An operator lifts a sliding shutter by hand many times a day, and needs something to lift it by. The shutter is a flat 2 mm aluminium sheet, about 930 mm wide between its guides. Friction and weight together take 55 N, and people won't always pull in the middle.

Measure from the sheet's front face and its lower edge. The hood's outer face lies 23 mm in front, and nothing may stick out past it. A fixed panel's lower edge stands 168 mm up, as a lip from 11 to 23 mm in front of the sheet; your piece meets it as the upper stop, and the shutter must rise at least 145 mm. In use a loading shelf hangs in front; with the shutter down, its top lies 5 mm below the sheet's lower edge. Both sides of the sheet can be reached during assembly. Gloved hands, disinfectant, 100 a year.

Fingers should hook under it from below, anywhere along its length. That is a constant section, so I saw it from a 6063 profile, 744 mm long, and powder coat it.

The section is a hook, open downward. A 6 mm leg lies on the sheet, a 3.5 mm roof runs forward, and a 3.5 mm lip hangs down in front. The slot between leg and lip is 11.5 mm wide, just enough for gloved fingertips. The lip stops 12 mm above the lower edge. That opens 17 mm over the loading shelf, and a gloved finger is about 15 mm thick: with the lip's edge 7 mm up there would be only 12 mm, and it wouldn't get in while the shelf is on. Behind the lip, 6.5 mm of hook remains.

It is 21 mm deep, 2 mm inside the hood's face. At 22 mm high it lets the shutter rise 146 mm, which leaves 1 mm for the powder coat and the panel's fold, and its flat top meets the panel along the whole length. Four M3 screws from behind, 9 mm up and at 110 and 330 mm from the middle, use the leg's full 6 mm as thread. The long leg also stiffens the sheet's lower edge.

The part in FreeCAD (millimetres):

```python
"""Shutter handle."""

import FreeCAD as App
import Part
from FreeCAD import Vector

HANDLE = (744, 21, 22)
HANDLE_LIP_Z, HANDLE_SCREW_Z = 12, 9  # over the sheet's lower edge; gloved fingers pass between the lip and the loading shelf
HANDLE_SCREWS = (-330, -110, 110, 330)


def across(corners, x0, x1):
    """Extrudes a polygon drawn in y and z from x0 to x1; a third number rounds that corner."""
    points = [Vector(x0, c[0], c[1]) for c in corners]
    face = Part.Face(Part.makePolygon(points + points[:1]))
    solid = face.extrude(Vector(x1 - x0, 0, 0))
    for y, z, r in (c for c in corners if len(c) == 3):
        middle = Vector((x0 + x1) / 2, y, z)
        edges = [e for e in solid.Edges if e.CenterOfMass.distanceToPoint(middle) < 0.01]
        solid = solid.makeFillet(r, edges)
    return solid


def make_shutter_handle():
    length, depth, height = HANDLE
    handle = across(
        [
            (0, 0),
            (0, height),
            (-depth, height, 4),
            (-depth, HANDLE_LIP_Z, 1),
            (3.5 - depth, HANDLE_LIP_Z, 1),
            (3.5 - depth, height - 3.5, 1.5),
            (-6, height - 3.5, 1.5),
            (-6, 0),
        ],
        -length / 2,
        length / 2,
    )
    holes = [Part.makeCylinder(3 / 2, 6, Vector(x, 0, HANDLE_SCREW_Z), Vector(0, -1, 0)) for x in HANDLE_SCREWS]
    return handle.cut(holes)


result = make_shutter_handle()
Part.show(result)
```
